The canopy of a small drone has three slots in its back that glow from lamps on the circuit board below. They need filling.

- Datum: x aft, y right, z up from the floor.
- Slots: 2.5 mm wide arcs with round ends, through a 1.2 mm skin. Centrelines cross y 0 at x 9, 21 and 33, and end at y ±6.3, 3 mm further aft.
- Skin outside, as crown z; spine edge (y, z); then a curve with control point and end (y, z):
  - x 2: 108; (6.4, 107); (13.3, 104.8), (13.6, 97)
  - x 10: 106.6; (6, 105.6); (12.4, 103.5), (12.8, 96)
  - x 30: 102.7; (6, 101.7); (12.2, 99.6), (12.7, 92.5)
  - x 48: 98.8; (5.8, 97.8); (11.9, 95.8), (12.4, 88.5)
- Flush outside, soft even light, no way in for grass or splashes.
- A screw boss stands at x 44.5.
- 50,000 a year.

Three loose bars would mean three small parts to place and glue, so one moulding fills all the slots. Milky polycarbonate spreads the light and takes knocks.

A curved base, nominally 1.2 mm thick, lies against the inside of the skin and is cemented there. It measures 32.1 × 16.1 mm in plan. That leaves a 1.3 mm margin fore and aft of the outer slots and at least 0.5 mm beside their ends, enough to close them and carry cement. It ends at x 38.6, ahead of the screw boss.

Three bars rise from the base through the skin. Each is 0.1 mm smaller than its slot all round, so all three enter together. Their tops follow the canopy's outer surface and finish flush.

The part is moulded between two halves without side cores, because bars and base all release upward or downward.

The model, in CadQuery:

```python
"""Lamp lens."""

from functools import cache
from math import atan2, cos, hypot, radians, sin, tan
import cadquery as cq

WALL = 1.2
FINE_DRAFT = 0.6
GAP = 0.1
NOSE_ROWS = [(-73, 70, 6.8, 68, 0.5, 7.1, 61, 7.3, 53), (-69, 79, 7, 76.5, 0.6, 7.5, 65, 7.8, 54), (-65, 85.5, 7.4, 83, 0.7, 8.6, 69, 9.2, 55), (-58, 91.9, 8, 89.7, 0.7, 11.8, 75, 13.8, 58),
             (-54, 94.8, 8.2, 92.6, 0.7, 14.3, 78, 16.6, 59.7), (-51, 96.6, 8.4, 94.5, 0.7, 16.2, 80, 18.7, 61)]
BODY_ROWS = [NOSE_ROWS[-1], (-48, 98.3, 8.5, 96.3, 0.7, 16.9, 83.8, 18.7, 65), (-43, 100.8, 8.6, 98.8, 0.7, 17.8, 90, 18.6, 72), (-32, 105, 8.6, 103.2, 0.6, 18, 98.5, 18.3, 86), (-22, 107.6, 8.2, 106, 0.5, 17.6, 101.5, 18.3, 94), (-12, 109.2, 7.6, 107.9, 0.1, 17.4, 104, 18.2, 96.5),
             (-6, 109.1, 7, 108.1, 0, 17, 105.2, 17.4, 97), (2, 108, 6.4, 107, 0, 13.3, 104.8, 13.6, 97), (10, 106.6, 6, 105.6, 0, 12.4, 103.5, 12.8, 96), (30, 102.7, 6, 101.7, 0, 12.2, 99.6, 12.7, 92.5),
             (48, 98.8, 5.8, 97.8, 0, 11.9, 95.8, 12.4, 88.5), (57, 96.6, 5, 95.7, 0, 10.4, 93.8, 10.8, 86.5), (63, 94.8, 4, 94, 0, 7.9, 92.4, 8.2, 85), (67.5, 91.6, 2.4, 91.1, 0, 4.4, 90.2, 4.6, 83)]
LOFT_FLOOR = 40
LAMP_X, LAMP_HALF, LAMP_SWEEP, LAMP_W = (9, 21, 33), 6.3, 3, 2.5
LENS_T, LENS_MARGIN = 1.2, 1.3


def blend(rows, count):
    """Rows at even steps on curves that pass through the given ones and never overshoot them."""
    steps = [hypot(b[0] - a[0], max(abs(v - u) for u, v in zip(a[1:4], b[1:4]))) for a, b in zip(rows, rows[1:])]
    rates = [[(v - u) / h for u, v in zip(a, b)] for a, b, h in zip(rows, rows[1:], steps)]
    slopes = [rates[0], *([2 * p * q / (p + q) if p * q > 0 else 0 for p, q in zip(a, b)] for a, b in zip(rates, rates[1:])), rates[-1]]
    out = []
    for i in range(count):
        s, k = i * sum(steps) / (count - 1), 0
        while k < len(steps) - 1 and s > steps[k]:
            s, k = s - steps[k], k + 1
        t, h = s / steps[k], steps[k]
        out.append([(1 + 2 * t) * (1 - t) ** 2 * a + t * (1 - t) ** 2 * h * p + t * t * (3 - 2 * t) * b + t * t * (t - 1) * h * q for a, b, p, q in zip(rows[k], rows[k + 1], slopes[k], slopes[k + 1])])
    return out


def canopy_section(x, top, wc, zc, step, wk, zk, ws, zs):
    """Across the canopy at x: a crowned spine with a small step at each edge, a shoulder and a drafted side."""
    edge_y, edge_z = wc - 0.8, zc + step + 1.5 * (top - zc - step) / wc
    foot = ws + (zs - LOFT_FLOOR) * tan(radians(FINE_DRAFT))

    def at(y, z):
        return cq.Vector(x, y, z)

    edges = [cq.Edge.makeBezier([at(-edge_y, edge_z), at(0, 2 * top - edge_z), at(edge_y, edge_z)]), cq.Edge.makeLine(at(foot, LOFT_FLOOR), at(-foot, LOFT_FLOOR))]
    for s in (-1, 1):
        edges += [cq.Edge.makeLine(at(s * edge_y, edge_z), at(s * wc, zc)), cq.Edge.makeBezier([at(s * wc, zc), at(s * wk, zk), at(s * ws, zs)]), cq.Edge.makeLine(at(s * ws, zs), at(s * foot, LOFT_FLOOR))]
    return cq.Wire.assembleEdges(edges)


@cache
def canopy_body(wall=0):
    """The canopy's outer body, or with a wall the room inside it."""
    nose = blend(NOSE_ROWS, 9)
    rows = nose + blend(BODY_ROWS, 36)[1:]
    if wall:
        inner = []
        for k, (x, top, wc, zc, step, wk, zk, ws, zs) in enumerate(rows):
            near = rows[max(k - 1, 0):k + 2]
            down, side = (wall * max(hypot(1, (b[i] - a[i]) / (b[0] - a[0])) for a, b in zip(near, near[1:])) for i in (1, 7))
            lean = atan2(zc - zk, wk - wc)
            inner.append([x, top - down, wc - side * sin(lean), zc + step / 2 - down, 0, wk - side, zk - down * cos(lean), ws - side, zs - wall / 2])
        rows = [row for row in inner if row[0] < inner[-1][0] - 0.7 * wall]
    front, rear = (cq.Solid.makeLoft([canopy_section(*row) for row in part]) for part in (rows[:len(nose)], rows[len(nose) - 1:]))
    return cq.Workplane(obj=front.fuse(rear))


def lamp_window(x, grow=0):
    """One of the swept bars across the spine."""
    half = LAMP_W / 2 + grow
    radius = (LAMP_HALF ** 2 + LAMP_SWEEP ** 2) / (2 * LAMP_SWEEP)
    ux, uy = (LAMP_SWEEP - radius) / radius, LAMP_HALF / radius

    def end(r, side):
        return x + radius + r * ux, side * r * uy

    def tip(side):
        return x + LAMP_SWEEP + half * uy, side * (LAMP_HALF - half * ux)

    return (
        cq.Workplane("XY", origin=(0, 0, 95))
        .moveTo(*end(radius + half, -1))
        .threePointArc((x - half, 0), end(radius + half, 1))
        .threePointArc(tip(1), end(radius - half, 1))
        .threePointArc((x + half, 0), end(radius - half, -1))
        .threePointArc(tip(-1), end(radius + half, -1))
        .close()
    )


x0 = LAMP_X[0] - LAMP_W / 2 - LENS_MARGIN
x1 = LAMP_X[-1] + LAMP_W / 2 + LAMP_SWEEP + LENS_MARGIN

lens = (
    cq.Workplane("XY", origin=((x0 + x1) / 2, 0, 92))
    .rect(x1 - x0, 2 * (LAMP_HALF + LAMP_W / 2 + 0.5))
    .extrude(20)
    .edges("|Z")
    .fillet(1.5)
    .intersect(canopy_body(WALL))
)
for x in LAMP_X:
    lens = lens.union(lamp_window(x, -GAP).extrude(20).intersect(canopy_body()))
lens = lens.cut(canopy_body(WALL + LENS_T))

result = lens
```
